- Fixed counterface of a robot joint's brake: springs press a spinning friction disc against it with 143 N.
- Datum: rear face of the brake body's rim, bore 65.2, on which the plate lies. The disc, Ø64, rubs on the same plane.
- Six M2 threads in the rim on Ø71, at 55° and every 60°.
- The rim is crowded: screw heads and posts up to 4.6 wide stand on Ø72 at 20, 45, 80, 105, 125, 165, 190, 205, 272, 285 and 345°. A motor plug passes at 145°, from radius 33.8 outward.
- A cap with 77 bore closes round everything.
- Through the middle spins a Ø52.4 hub. An encoder ring, Ø64.5, spins 2.2 mm behind the datum.
- Half the brake torque, 1.7 N m, ends here. 1,500 yearly; dry, up to 100 °C.

With the rim so full, a complete ring can't reach the threads. The plate is therefore a Ø65 ring with six ears, 6 wide, that pass between heads and posts and end at radius 38.3, just inside the cap.

The bore is 53.2 and clears the hub by 0.4. The friction face then runs from there to the disc's edge, a mean radius of 29 mm.

At 1.4 thick, the plate stays 0.8 in front of the spinning encoder ring. The ears carry 24 N each, 4.2 mm from the friction circle to the screw's head, so each bends at 24 × 4.2/(6 × 1.4²/6) = 51 MPa.

Mild steel is laser-cut, ground on both faces so that the disc runs flat, then drilled and countersunk in a jig and nickel-plated. The countersunk heads end flush, and their cones centre the plate round the hub.

The model, in CadQuery:

```python
"""Brake plate."""

import cadquery as cq

CLEAR = {2: 2.2, 2.5: 2.7, 3: 3.4, 4: 4.2}
SINK_D = 4.6  # countersink for ISO 10642 M2

BRAKE_PLATE_T = 1.4
BRAKE_COUNT, BRAKE_START = 6, 55
BRAKE_SCREWS_D, BRAKE_PLATE_D, BRAKE_PLATE_BORE, EAR_W, EAR_TO = 71, 65, 53.2, 6, 38.3

plate = (
    cq.Workplane("XY")
    .circle(BRAKE_PLATE_D / 2)
    .circle(BRAKE_PLATE_BORE / 2)
    .extrude(BRAKE_PLATE_T)
)

ears = (
    cq.Workplane("XY")
    .polarArray(EAR_TO - 5, BRAKE_START, 360, BRAKE_COUNT)
    .slot2D(10, EAR_W)
    .extrude(BRAKE_PLATE_T)
)

result = (
    plate.union(ears)
    .faces(">Z")
    .workplane(origin=(0, 0, BRAKE_PLATE_T))
    .polarArray(BRAKE_SCREWS_D / 2, BRAKE_START, 360, BRAKE_COUNT)
    .cskHole(CLEAR[2], SINK_D, 90)
)
```
